This part closes one end of a power strip's aluminium housing and hangs the strip on a cross rail of the rack.

Datum: the housing's end, and its front face.

- Housing 44.4 mm wide and 60 mm deep. Four ports for 3.5 mm tapping screws, 18.2 mm either side of the centre, 34 and 56 mm behind the face.
- An inner cap presses on the part with up to 90 N, between 4 and 14 mm behind the face.
- Rack: one M6 cage-nut screw, nominally 15.7 mm beyond the housing's end. It needs 5 mm of adjustment along the strip and a choice of positions 15 mm to either side. The part lies on the rail, level with the housing's face, and ends within 50 mm of the housing.
- Load: 66 N along the strip at the four screws, plus 60 N square to the face.
- Must bond electrically to the housing.
- 40,000 a year, for dry rooms.

The load along the strip acts 44 mm behind the rack rail on average, so the part is mainly bent. An angle stamped from 2 mm steel S355 does it: a foot over the housing's end and a flange on the rail.

The flange is 43 mm wide and has three slots, 23 x 8.5 mm at 15 mm pitch. They give the sideways choice and 17 mm of travel for a 6 mm screw. Across them 17.5 mm of steel is left: 66 x 44 / (17.5 x 2² / 6) = about 250 MPa. The 60 N adds 60 x 15 / 11.7 = 77 MPa, still under 355 MPa.

The inside bend radius is 2 mm, one thickness, so the foot is flat from 4 mm behind the face, where the cap presses. Its 90 N bends the foot at the upper screws: 90 x 30 / (36.6 x 2² / 6) = about 110 MPa. The 3.9 mm screw holes keep 2 mm of metal to the edges. Toothed washers under the screw heads cut through the powder coat, and the screws carry the bond into the housing.

The part in CadQuery (millimetres):

```python
"""Ear."""

import cadquery as cq

WIDTH, HOUSING_R = 44.4, 1.2
DEPTH = 60
PORT_Y, PORT_DEPTHS = 18.2, (34, 56)  # screw ports
EAR_T, EAR_BEND = 2, 2
EAR_L, EAR_W, EAR_R = 40, 43, 4
EAR_SLOT_L, EAR_SLOT_W, EAR_SLOT_X, EAR_SLOT_PITCH = 23, 8.5, 17.5, 15
EAR_HOLE, EAR_NECK = 3.9, 6

bend = EAR_BEND + EAR_T
ear = (
    cq.Workplane("XZ")
    .moveTo(0, -EAR_NECK)
    .lineTo(0, -bend)
    .tangentArcPoint((bend, 0), relative=False)
    .lineTo(EAR_L, 0)
    .lineTo(EAR_L, -EAR_T)
    .lineTo(bend, -EAR_T)
    .tangentArcPoint((EAR_T, -bend), relative=False)
    .lineTo(EAR_T, -EAR_NECK)
    .close()
    .extrude(EAR_W / 2, both=True)
    .edges("|Z")
    .edges(">X")
    .fillet(EAR_R)
)
slots = (
    cq.Workplane("XY")
    .center(EAR_SLOT_X, 0)
    .rarray(1, EAR_SLOT_PITCH, 1, 3)
    .slot2D(EAR_SLOT_L, EAR_SLOT_W)
    .extrude(-EAR_T)
)

# closes the housing's end
foot = (
    cq.Workplane("YZ")
    .center(0, -(DEPTH + EAR_NECK) / 2)
    .rect(WIDTH, DEPTH - EAR_NECK)
    .extrude(EAR_T)
    .edges("|X")
    .edges("<Z")
    .fillet(HOUSING_R)
    .edges("|X")
    .edges(">Z")
    .chamfer((WIDTH - EAR_W) / 2)
)
holes = (
    cq.Workplane("YZ")
    .pushPoints([(side * PORT_Y, -depth) for side in (-1, 1) for depth in PORT_DEPTHS])
    .circle(EAR_HOLE / 2)
    .extrude(EAR_T)
)

result = ear.cut(slots).union(foot.cut(holes))
```
